The carriage of our linear axis rides on two rails. One saddle joins the two guide blocks of each rail and bears up to 535 N, when the 42 kg load sits over its own tool holes. Both sides use the same part, turned half round, so 600 are needed a year.

Datum: carriage centre, at the level of the blocks' tops. The blocks are 34 mm wide, centred at x = ±53, y = 52, with M4 threads on 26 × 26 mm; their caps end at x = ±82. The rail's top is 10 mm below the datum. Tool plates rest at z = 20 on M8 threads at x = ±51, y = 83. A plate joining both saddles lies at z = 7, between y = ±57.9, held by M4 at x = ±38 and ±68, y = 47.5. At x = 91 a 25 mm buffer, centred at y = 45.5, z = 3, strikes with 5.5 kN. A switch flag hangs from M3 threads at x = ±24, y = 86, z = −3.

The section has two levels, because the tool plate sits 13 mm above the joining plate's seat: an outer ledge up to z = 20 and an inner lip 7 mm thick. I mill it from 6061 flat bar, 182 mm long, and anodise it.

A shoulder 3 mm deep at y = 69 lies against the blocks' sides, so the saddle finds its place before the screws are tight. The inner block screws must vanish under the joining plate. With 2.8 mm of metal below their 4 mm heads, they end 0.2 mm under the lip's top. The outer ones sit in the ledge over 15 mm of metal.

The lip alone would meet only 7 mm of the buffer's height. A striker 8 mm thick hangs 9 mm down at that end and makes it 16 mm, 1 mm clear of the rail and 1 mm clear of the block's cap. The M8 threads go through the full 23 mm of the ledge.

CAD program (OpenSCAD, mm):

```openscad
// Saddle. The far saddle, from the carriage's centre at the level of the blocks' tops.

$fn = 96;
eps = 0.01;

TAP_DRILL = 2.5;  // M3
CLEAR = 4.5;  // M4
CBORE = 8;  // M4
RUN_OUT = 3;  // drilled deeper than tapped
DRILL_POINT = 140;
MOUTH = 0.3;
RAIL_Y = 52;
BLOCK_X = 53;
BLOCK_W = 34;
BLOCK_HOLES = 26;
BASE_W = 132;
CARRIAGE_L = 182;
CARRIAGE_W = 182;
SADDLE_H = 20;
LIP_T = 7;
LIP_Y = 33;
LEDGE_Y = 58;
SHOULDER_H = 3;
LIP_SEAT = 2.8;  // metal under the heads of the block screws
LEDGE_SEAT = 15;
STRIKER_T = 8;
STRIKER_H = 9;
BLOCK_XS = [for (s = [-1, 1], t = [-1, 1]) s * BLOCK_X + t * BLOCK_HOLES / 2];
TOOL_HOLES = [for (s = [-1, 1]) [s * 51, 83]];  // M8
TOOL_MOUTH = 1;
BRIDGE_SCREW_Y = 47.5;
BRIDGE_XS = [for (s = [-1, 1], t = [-1, 1]) s * BLOCK_X + t * 15];
SWITCH_T = 7;
FLAG_GAP = 2;
FLAG_Y = BASE_W / 2 + SWITCH_T + FLAG_GAP;
FLAG_HOLES = [for (s = [-1, 1]) [s * 24, 11]];
FLAG_THREAD = 8;

datum = RAIL_Y + BLOCK_W / 2;
edge = CARRIAGE_W / 2;

// The room of a tapped or reamed blind hole, downward from z = 0, with the drill's run-out and point.
module blind_hole(d, depth, drill) {
    end = depth + RUN_OUT;
    rotate_extrude()
        polygon([
            [0, eps], [d / 2 + MOUTH, eps], [d / 2 + MOUTH, 0],
            [d / 2, -MOUTH], [d / 2, -depth],
            [drill / 2, -depth], [drill / 2, -end],
            [0, -end - drill / 2 / tan(DRILL_POINT / 2)]
        ]);
}

// A through hole from z = 0 up to top, with its screw head seated at seat.
module counterbore_hole(top, seat) {
    translate([0, 0, -eps])
        cylinder(d = CLEAR, h = top + 2 * eps);
    translate([0, 0, seat])
        cylinder(d = CBORE, h = top - seat + eps);
}

module body() {
    rotate([90, 0, 90])
        linear_extrude(CARRIAGE_L, center = true)
            polygon([
                [LIP_Y, 0], [datum, 0], [datum, -SHOULDER_H], [edge, -SHOULDER_H],
                [edge, SADDLE_H], [LEDGE_Y, SADDLE_H], [LEDGE_Y, LIP_T], [LIP_Y, LIP_T]
            ]);

    // striker
    translate([CARRIAGE_L / 2 - STRIKER_T, LIP_Y, -STRIKER_H])
        cube([STRIKER_T, LEDGE_Y - LIP_Y, STRIKER_H + eps]);
}

difference() {
    body();

    // block screws
    for (x = BLOCK_XS) {
        translate([x, RAIL_Y - BLOCK_HOLES / 2, 0])
            counterbore_hole(LIP_T, LIP_SEAT);
        translate([x, RAIL_Y + BLOCK_HOLES / 2, 0])
            counterbore_hole(SADDLE_H, LEDGE_SEAT);
    }

    // bridge screws
    for (x = BRIDGE_XS)
        translate([x, BRIDGE_SCREW_Y, -eps])
            cylinder(d = 4, h = LIP_T + 2 * eps);

    // tool holes
    for (p = TOOL_HOLES)
        translate(p) {
            translate([0, 0, -SHOULDER_H - eps])
                cylinder(d = 8, h = SHOULDER_H + SADDLE_H + 2 * eps);
            translate([0, 0, SADDLE_H - TOOL_MOUTH])
                cylinder(r1 = 8 / 2, r2 = 8 / 2 + TOOL_MOUTH + eps, h = TOOL_MOUTH + eps);
        }

    // flag screws, from below
    for (p = FLAG_HOLES)
        translate([p[0], FLAG_Y + p[1], -SHOULDER_H])
            rotate([180, 0, 0])
                blind_hole(3, FLAG_THREAD, TAP_DRILL);
}
```
